Pairs of small fans blow out through the side skins of a disinfection robot, and each pair needs a mount on the inside of the 3 mm ABS skin that leaves no mark outside. The fans are 50 mm square and 15 deep, with 47 mm air openings and holes on a 40 mm square; they sit one above the other, 103 mm between centres, over grilles 46.5 mm across, and are held by 3.5 x 22 tapping screws. With four pairs to a robot, 1,200 mounts are needed a year.

The skin is too thin for a 22 mm screw, which reaches 7 mm beyond a 15 mm fan. A pad 8 mm thick takes those 7 mm and keeps the tip off the skin.

I cut it from ABS sheet on a CNC router, since it is flat and bonds directly to an ABS skin. A laser would melt and char ABS this thick, and the fumes contain hydrogen cyanide. One pad for both fans fixes their 103 mm spacing and needs placing only once. It measures 167 x 64 mm, 7 mm more than the fan frames all round, which gives some 7,200 mm² for the glue.

Two 47 mm holes match the fans' openings and leave the grilles free. Each fan weighs little, so two screws on a diagonal hold it. Their 2.7 mm pilots are drilled, and 3.4 mm of material stays between pilot and air hole.

The model, in CadQuery:

```python
"""Fan pad."""

import cadquery as cq

FAN_PILOT = 2.7
GRILLE_Z = (818, 921)
FAN_PAD_T = 8
SIDE_FAN = (50, 15, 40)

FAN_RISE = (GRILLE_Z[1] - GRILLE_Z[0]) / 2
FAN_SCREWS = [(k * SIDE_FAN[2] / 2, s * FAN_RISE + k * SIDE_FAN[2] / 2) for s in (-1, 1) for k in (-1, 1)]
holes = {47: [(0, -FAN_RISE), (0, FAN_RISE)], FAN_PILOT: FAN_SCREWS}

pad = (
    cq.Workplane("XY")
    .rect(64, 2 * FAN_RISE + 64)
    .extrude(FAN_PAD_T)
    .edges("|Z")
    .fillet(6)
)
for d, spots in holes.items():
    pad = pad.cut(cq.Workplane("XY").pushPoints(spots).circle(d / 2).extrude(FAN_PAD_T))

result = pad
```
